Air at up to 7 bar drives this piston in a 19.05 mm anodised bore, and its rod works a gripper's levers. All stations count from its rear face. It carries a 16 × 1.5 mm O-ring and, behind that, a split plastic guide band of 17.4 mm bore, 18.98 mm outside diameter and 1.4 mm width, which must start no nearer than 0.6 mm, because air enters there. The rod runs in a 6.4 mm bushing with a 0.4 mm lead-in, whose face stands at 9.6 mm at the start of a 4.3 mm stroke and stops the piston. Just beyond the bushing the rod runs through a 6.07 × 1.78 mm O-ring. At the start of the stroke the middle of the rear face meets a stop screw of 6.27 mm diameter. A drive head with a #6-32 stud, 7 mm long, must seat at 15.6 mm; it pulls with 165 N, and the piston has to be held from the rear while it is screwed in. The yearly quantity is 500.

Piston and rod are one piece of 303 stainless steel, turned in one chucking. That keeps seal groove and rod concentric, and no thread passes through the piston to leak.

The front face is at 5.3 mm, which leaves the 4.3 mm stroke to the bushing. The outside is 18.88 mm, 0.17 mm under the bore, so the band does the guiding. The seal's groove floor is 16.5 mm; it leaves 1.275 mm for a 1.5 mm cord, a squeeze of about 15%.

The rod is 6.35 mm. Its thread is blind, with 7.8 mm of full form for the 7 mm stud. Around the thread, 165 N over about 22 mm² is under 8 MPa. A 0.4 mm root radius fits the bushing's lead-in. Two 2 mm holes in the rear face take a pin spanner.

CAD program (build123d, mm):

```python
"""Piston."""

import math
from collections import namedtuple
from build123d import *

INCH = 25.4
DRILL_POINT = 118
EDGE = 0.2  # broken edges
LEAD_IN = 0.3
Thread = namedtuple("Thread", "d pitch drill")
UNC_6 = Thread(3.5, INCH / 32, 2.7)
TAP_LEAD, TAP_ROOM = 1.5, 1.5
CYLINDER_L = 19.7
BORE_D = 3 / 4 * INCH
BORE_FLOOR = 7.4
UNDERCUT_W = 1.4
STROKE = 4.3
PISTON_D = BORE_D - 0.17  # its steel stays off the bore
BAND_GROOVE_D = 17.4
BAND_W = 1.4
BAND_GROOVE_Y, BAND_GROOVE_W = 0.6, BAND_W + 0.1
PISTON_GROOVE_Y, PISTON_GROOVE_W, PISTON_GROOVE_D = 2.7, 1.9, 16.5
PISTON_L = 5.3
PISTON_Y = BORE_FLOOR + UNDERCUT_W - BAND_GROOVE_Y  # its rear face with the jaws closed; the band stays ahead of the undercut
SPANNER_X, SPANNER_D, SPANNER_DEPTH = 5.5, 2, 2  # holes for a pin spanner
ROD_D, ROD_ROOT_R = INCH / 4, 0.4
STUD_L = 7
ROD_THREAD_DEPTH = STUD_L + 0.8  # blind, so that no air passes it
REAR_COLLAR_T = 1.3
PIVOT_X, PIVOT_Y = 14.1, 9.1
ARM_IN = 10.9
TIP_R = 1.5
TIP_SLOT_W = 2 * TIP_R + 0.05  # in the drive head and in the jaws
SWING = math.degrees(math.asin(STROKE / 2 / ARM_IN))  # each way from mid-stroke
ROD_TIP = Vector(PIVOT_X, PIVOT_Y) + Vector(-ARM_IN, 0).rotate(Axis.Z, SWING)  # the right lever's inner end, jaws closed
ROD_END = CYLINDER_L + ROD_TIP.Y - TIP_SLOT_W / 2 - REAR_COLLAR_T - PISTON_Y  # from the piston's rear face


def half_section(points):
    """The half section of a turned piece, from (radius, station) points."""
    with BuildSketch(mode=Mode.PRIVATE) as section:
        Polygon(*points, align=None)
    return section.sketch


def facing(x, y, z, normal):
    """The plane of a hole's mouth."""
    return Plane(origin=(x, y, z), z_dir=normal)


def point_length(d):
    return d / 2 / math.tan(math.radians(DRILL_POINT / 2))


def tap_depth(thread, depth):
    return round(depth + TAP_LEAD * thread.pitch, 2)


def drill_depth(thread, depth):
    return math.ceil((tap_depth(thread, depth) + TAP_ROOM * thread.pitch) * 10) / 10


def stepped_hole(steps, mouth=0.0, pointed=False):
    """Cuts a hole of (diameter, depth) steps at each location, with a chamfered mouth and, if blind, the drill's point."""
    points, top = [(0, 0)] + [(steps[0][0] / 2 + mouth, 0)] * bool(mouth), mouth
    for d, depth in steps:
        points += [(d / 2, top), (d / 2, depth)]
        top = depth
    points.append((0, top + point_length(steps[-1][0]) * pointed))
    section = Face(Wire.make_polygon([(r, 0, -depth) for r, depth in points]))
    add(Solid.revolve(section, 360, Axis.Z), mode=Mode.SUBTRACT)


def tapped_hole(thread, depth, mouth=EDGE, pointed=False):
    """A blind thread. Where there is no room for a drill's point, the hole has a flat floor."""
    stepped_hole([(thread.d, tap_depth(thread, depth)), (thread.drill, drill_depth(thread, depth))], mouth, pointed)


def groove(r, start, width, floor_d):
    """A groove in the radius r, as (radius, station) points."""
    return [(r, start), (floor_d / 2, start), (floor_d / 2, start + width), (r, start + width)]


def piston_face():
    """Rod, front face and outside from the rod's end rearward, as (radius, station) points."""
    r, rod = PISTON_D / 2, ROD_D / 2
    return [(rod - LEAD_IN, ROD_END), (rod, ROD_END - 2 * LEAD_IN), (rod, PISTON_L), (r - EDGE, PISTON_L), (r, PISTON_L - EDGE)]


r = PISTON_D / 2
with BuildPart() as piston:
    revolve(half_section([(0, 0), (r - EDGE, 0), (r, EDGE), *groove(r, BAND_GROOVE_Y, BAND_GROOVE_W, BAND_GROOVE_D),
                          *groove(r, PISTON_GROOVE_Y, PISTON_GROOVE_W, PISTON_GROOVE_D), *reversed(piston_face()), (0, ROD_END)]), Axis.Y)
    fillet(piston.edges().filter_by_position(Axis.Y, PISTON_L, PISTON_L).sort_by(SortBy.LENGTH).filter_by(GeomType.CIRCLE)[0], ROD_ROOT_R)
    with Locations(facing(0, ROD_END, 0, (0, 1, 0))):
        tapped_hole(UNC_6, ROD_THREAD_DEPTH, pointed=True)
    with Locations(*[facing(side * SPANNER_X, 0, 0, (0, -1, 0)) for side in (-1, 1)]):
        stepped_hole([(SPANNER_D, SPANNER_DEPTH)], pointed=True)

result = piston.part
```
